- Fixed column of a robot arm. It houses the first joint's drive and carries the whole arm. 400 a year.
- Datum: centre of the mounting face, z up.
- Stand below: four M10 bolts on a 145 mm square, and two 6 mm dowels, a round one at x = −85 and a diamond pin at x = 85, which bears along y alone.
- Drive unit on top: seam at z = 168. Its 139.9 mm rim sits 4 mm below the seam, with twelve M5 screws on a 130 mm circle, 8.5 mm into the seat, and one 3 mm dowel at x = −65. Behind the rim it is 115 mm wide and its circuit board reaches down to z = 23.5; the plugs stand below that and are fitted from below.
- Connector plate: 70 × 64 mm, upright at y = −112, centred at z = 42, with M3 screws at ±30 and ±27.
- Bottom plate: 146 mm across, six M3 on 136 mm. Gasket, plate and heads take 5.7 mm and must not stand out below the mounting face.
- Tilting moment up to 490 N m.
- Coolant mist, IP54.

The base is a deep hollow column with a side box, so I cast it in sand in A356-T6 around a core and mill only the seats. Milled from solid, most of the block would become chips.

The column tapers from 157 mm at the foot to 150 mm at the seam, which is the 1.2° draft, with walls of about 4 mm. The weakest section is where the connector box opens into it. Even without counting the box's walls, 490 N m gives about 11 MPa there.

The foot is 182 mm square and 11 mm thick, with 22 mm spot faces for the bolts' washers. Tilting about the foot's edge, the two far bolts each see about 490 / (2 × 0.1635) = 1.5 kN, little for M10.

A 124 mm opening in the floor gives access to the plugs. Its plate sits in a 6 mm recess, which keeps the screw heads 0.3 mm inside the mounting face, so that the column can be set down flat. Two of the plate's six threads, at x = ±34 and y = −59, lie under the connector box. Their drill reaches z = 14.5, and the box's floor lies at z = 11, so on their own they would break through by up to 3.5 mm and let mist creep in. A 14 mm boss over each, cast up to z = 17 like the rest of the floor ring, leaves 2.5 mm above the drill. Between the bosses the floor stays low, since the lower power lead leaves its plug at z = 14. The connector face is milled flat across the drafted box for its gasket.

The model, in CadQuery:

```python
"""Base."""

import math
import cadquery as cq

SEAM_1 = 168
DRAFT = 1.2
WALL = 4
STOCK, END_STOCK = 2, 3.2  # on cored faces and on end faces that are machined
PRINT = 24  # core prints
LEAD = 0.5  # lead-in chamfers
PITCH = {3: 0.5, 5: 0.8}
CLEAR = {10: 11}
PIN = 3
PIN_IN = 5
FLANGE_HALF = 4  # the gear case's flange lies this deep in the barrel
MOUNT_SCREWS = 12
MOUNT_TURN = 15
LINK_PILOT = 2.5

# the large drive
BARREL, FLANGE = 150, 140
MOUNT_PCD, MOUNT_SCREW, MOUNT_LONG = 130, 5, 30
NECK, CROSS_WIDE = 8, 18
GEAR, BOARD = 110, 94
OUT = NECK + CROSS_WIDE  # output face
RING_TOP = OUT - LINK_PILOT - 1 - MOUNT_SCREW  # the outer ring's face, under the heads of the mounting screws
CASE = GEAR + 5
MOUTH = max(CASE, BOARD) + 2  # the barrel's bore behind the flange
MOUTH_LONG = 2 * MOUNT_SCREW + 11
MOUNT_THREAD = math.ceil(MOUNT_LONG - RING_TOP - FLANGE_HALF + 1.5 * PITCH[MOUNT_SCREW])

RIM_DEEP = 11
COVER_THREAD = 7
FOOT, FOOT_THICK, FOOT_CORNER, FOOT_BOLTS, FOOT_SPOT = 182, 11, 16, 145, 1.5
FOOT_SEAT, FOOT_DOWEL, FOOT_DOWELS = 22, 6, 170
BOX_WIDE, BOX_FRONT, BOX_HIGH, BOX_ROUND = 82, 112, 81, 8
PANEL_WIDE = 70
PANEL_HIGH = 64
PANEL_Z = 42
PANEL_INSET = 5
WINDOW_WIDE, WINDOW_HIGH, WINDOW_CORNER = 62, 48, 8
FLOOR_BORE = 124
FLOOR_RING = 17
FLOOR_RECESS = 147
FLOOR_DEEP = 6
FLOOR_PCD = 136
FLOOR_SCREWS = 6
FLOOR_BOSS = 14  # over the bottom plate's threads that lie under the connector box
SLOPE = math.tan(math.radians(DRAFT))


def polar(d, turn):
    return d / 2 * math.cos(math.radians(turn)), d / 2 * math.sin(math.radians(turn))


def circle_of(pcd, count, turn=0):
    return [polar(pcd, turn + 360 * k / count) for k in range(count)]


def broken(profile):
    """A turned profile of (diameter, z) corners, with the chamfer cut that a third number asks for."""
    out = []
    for k, (d, z, *size) in enumerate(profile):
        for d2, z2, *_ in (profile[k - 1], profile[(k + 1) % len(profile)]) if size else ():
            share = size[0] / math.hypot((d2 - d) / 2, z2 - z)
            out.append((d + (d2 - d) * share, z + (z2 - z) * share))
        out += [] if size else [(d, z)]
    return out


def turned(*profile):
    """The solid of a turned profile, about z."""
    points = [(d / 2, z) for d, z in broken(profile)]
    return cq.Workplane("XZ").polyline(points).close().revolve(360, (0, 0, 0), (0, 1, 0))


def oblong(wide, high, corner):
    """A rectangle with round corners."""
    return cq.Sketch().rect(wide, high).vertices().fillet(corner)


def drilled(body, d, depth, points, z=0):
    """Cuts holes down into the face at z of the body."""
    return body.copyWorkplane(cq.Workplane("XY", origin=(0, 0, z))).pushPoints(points).hole(d, depth)


def tap_drill_depth(size, depth):
    return depth + 3 * PITCH[size]


def tapped(body, size, depth, points, at):
    """Cuts blind tapped holes into the face that is the xy plane of at."""
    return (
        body.copyWorkplane(cq.Workplane(at))
        .pushPoints(points).hole(size, depth)
        .pushPoints(points).hole(size - PITCH[size], tap_drill_depth(size, depth))
    )


def cut_drive_seat(body):
    """Pilot, bore, dowel hole and threads that take a cartridge."""
    deep = MOUTH_LONG + 4
    seat = turned((0, 0), (FLANGE + 2 * LEAD, 0), (FLANGE, -LEAD), (FLANGE, -FLANGE_HALF),
                  (MOUTH, -FLANGE_HALF), (MOUTH, -deep), (0, -deep))
    body = body.cut(seat.translate((0, 0, SEAM_1)))
    body = tapped(body, MOUNT_SCREW, MOUNT_THREAD, circle_of(MOUNT_PCD, MOUNT_SCREWS, MOUNT_TURN), BASE_SHOULDER)
    return body.copyWorkplane(cq.Workplane(BASE_SHOULDER)).pushPoints([polar(MOUNT_PCD, 0)]).hole(PIN - 0.02, PIN_IN)


BASE_SHOULDER = cq.Plane((0, 0, SEAM_1 - FLANGE_HALF), (-1, 0, 0), (0, 0, 1))
BASE_FLOOR = cq.Plane((0, 0, FLOOR_DEEP), (1, 0, 0), (0, 0, -1))
PANEL = cq.Plane((0, -BOX_FRONT, PANEL_Z), (1, 0, 0), (0, -1, 0))
FOOT_POINTS = [(i * FOOT_BOLTS / 2, j * FOOT_BOLTS / 2) for i in (-1, 1) for j in (-1, 1)]
FOOT_DOWEL_POINTS = [(i * FOOT_DOWELS / 2, 0) for i in (-1, 1)]
PANEL_POINTS = [(i * (PANEL_WIDE / 2 - PANEL_INSET), j * (PANEL_HIGH / 2 - PANEL_INSET)) for i in (-1, 1) for j in (-1, 1)]
FLOOR_POINTS = circle_of(FLOOR_PCD, FLOOR_SCREWS)


def base_outside():
    """The base's skin."""
    front = BOX_FRONT + END_STOCK
    box = (
        cq.Workplane("XY", origin=(0, -front / 2, -END_STOCK))
        .placeSketch(oblong(BOX_WIDE + 3, front, BOX_ROUND))
        .extrude(BOX_HIGH + END_STOCK, taper=DRAFT)
        .faces(">Z").edges().fillet(BOX_ROUND - 1)
    )
    foot = (
        cq.Workplane("XY", origin=(0, 0, -END_STOCK))
        .placeSketch(oblong(FOOT, FOOT, FOOT_CORNER))
        .extrude(FOOT_THICK + END_STOCK, taper=2)
        .faces(">Z").edges().fillet(2)
    )
    column = turned((0, 0), (BARREL + 2 * SLOPE * SEAM_1, 0), (BARREL, SEAM_1), (0, SEAM_1))
    # the column's foot is the largest circle
    body = column.union(foot).edges("%CIRCLE").edges(cq.selectors.RadiusNthSelector(-1)).fillet(3)

    # where the connector box meets the foot, and where it meets the column
    aside = BOX_WIDE / 2 + 2
    on_foot = cq.selectors.BoxSelector((-aside, -FOOT / 2 - 1, 1), (aside, -50, FOOT_THICK + 1))
    on_column = cq.selectors.BoxSelector((-aside, -80, FOOT_THICK + 1), (aside, -50, BOX_HIGH + 5))
    body = body.union(box).edges(on_foot + on_column).fillet(2.5)
    return body.cut(cq.Workplane("XY").rect(300, 300).extrude(-2 * END_STOCK))


def base_core():
    inside = BARREL - 2 * WALL
    cored = MOUTH - 2 * STOCK
    core = turned(
        (0, SEAM_1 + PRINT), (cored - 6, SEAM_1 + PRINT), (cored, SEAM_1 + STOCK + 1), (cored, SEAM_1 - MOUTH_LONG),
        (inside + 1, SEAM_1 - MOUTH_LONG - (inside + 1 - cored) / 2),
        (inside + 2 * SLOPE * (SEAM_1 - FLOOR_RING), FLOOR_RING, 4),
        (FLOOR_BORE, FLOOR_RING), (FLOOR_BORE, -STOCK - 1), (FLOOR_BORE - 6, -PRINT), (0, -PRINT))
    pocket = (
        cq.Workplane("XY", origin=(0, -(BOX_FRONT - RIM_DEEP) / 2, PANEL_Z))
        .box(BOX_WIDE - 3 * WALL, BOX_FRONT - RIM_DEEP, PANEL_HIGH - 2)
        .edges().fillet(4)
    )
    pocket = drilled(pocket, FLOOR_BOSS, FLOOR_RING, FLOOR_POINTS, FLOOR_RING)  # the floor ring stays whole over the bottom plate's threads
    return core.union(pocket)


base = base_outside().cut(base_core())
base = cut_drive_seat(base)
base = drilled(base, CLEAR[10], FOOT_THICK, FOOT_POINTS, FOOT_THICK)
base = drilled(base, FOOT_SEAT, FOOT_SPOT + 3, FOOT_POINTS, FOOT_THICK + 3)
base = drilled(base, FOOT_DOWEL + 0.02, FOOT_THICK + 3, FOOT_DOWEL_POINTS, FOOT_THICK + 3)
base = drilled(base, FLOOR_RECESS, FLOOR_DEEP, [(0, 0)], FLOOR_DEEP)
base = tapped(base, 3, COVER_THREAD, FLOOR_POINTS, BASE_FLOOR)
# the connector plate's face
base = base.cut(cq.Workplane(PANEL).rect(2 * BOX_WIDE, 2 * BOX_HIGH + 20).extrude(10))
base = base.cut(cq.Workplane(PANEL).placeSketch(oblong(WINDOW_WIDE, WINDOW_HIGH, WINDOW_CORNER)).extrude(-RIM_DEEP - 3))
base = tapped(base, 3, COVER_THREAD, PANEL_POINTS, PANEL)

result = base
```
